The long straight runs of a tracked robot's rubber belts need support between the wheels. This part rolls on the inside of the belt.

- Axis: a fixed aluminium pin, 9.97 mm in diameter. Shoulder and washer leave 44.5 mm between them. Datum: the middle of that space.
- Belt: 52 mm wide, centred on the datum. Its teeth must run at 10 mm from the axis.
- Guide horns stand in the middle of the belt, 2.5 mm higher than the teeth. They are 4.8 mm wide at the height of the tooth tips and 3.5 at their own tips. They must pass freely and keep the belt from wandering.
- Belt speed 0.8 m/s; usual load about 20 N, and 360 N in a drop.
- Water and grit, no lubrication.
- 1,200 a year.

With no grease and plenty of water, I let the roller be its own bearing. Acetal slides on the aluminium pin, takes up little water and turns cleanly from bar.

The outside is 20 mm, as the belt's height asks, and the length is 44 mm, which leaves 0.25 mm of play at each end. The bore of 10.1 mm runs 0.13 mm loose on the pin. Over that length, 20 N gives 20 / (10 x 44) = 0.05 MPa at 0.4 m/s in the bore, which is light duty. The drop gives 0.8 MPa.

A groove in the middle, 6 mm wide and 3 mm deep, lets the horns through with 0.6 mm on each side and 0.5 below. Its flanks steer the belt, so no flanges are needed at the ends. Under the groove 1.95 mm of wall remains.

Chamfers of 1 mm at the outer edges keep them from cutting the rubber.

The model, in build123d:

```python
"""Roller. One end lies on z = 0, so the brief's datum, the middle, is at z = 22."""

from build123d import *

HORN_WAY = (6, 3)  # width and depth of the groove for the horns
ROLLER_D = 20
ROLLER_L = 44
ROLLER_PIN = 10


def chamfered(steps, inward):
    """Points (diameter, z) of a turned outline. A third number chamfers that corner; inward is -1 outside and 1 in a bore."""
    points = []
    for k, (d, z, *c) in enumerate(steps):
        if not c:
            points.append((d, z))
        elif k + 1 < len(steps) and steps[k + 1][0] == d:
            points += [(d + 2 * inward * c[0], z), (d, z + c[0])]
        else:
            points += [(d, z - c[0]), (d + 2 * inward * c[0], z)]
    return points


def turned(outside, inside=None, grooves=()):
    """A turned body about Z. grooves: (diameter, z, width) on the outside."""
    outer = chamfered(outside, -1)
    inner = chamfered(inside, 1) if inside else [(0, outer[0][1]), (0, outer[-1][1])]
    with BuildPart() as body:
        with BuildSketch(Plane.XZ) as section:
            Polygon(*[(d / 2, z) for d, z in outer + inner[::-1]], align=None)
            for d, z, w in grooves:
                with Locations((d / 2, z)):
                    Rectangle(d, w, align=(Align.MIN, Align.MIN), mode=Mode.SUBTRACT)
        revolve(section.sketch, Axis.Z)
    return body.part


def tube(d, length, c=0.3, z=0):
    return [(d, z, c), (d, z + length, c)]


ROLLER = tube(ROLLER_D, ROLLER_L, 1), tube(ROLLER_PIN + 0.1, ROLLER_L), [(ROLLER_D - 2 * HORN_WAY[1], (ROLLER_L - HORN_WAY[0]) / 2, HORN_WAY[0])]

result = turned(*ROLLER)
```
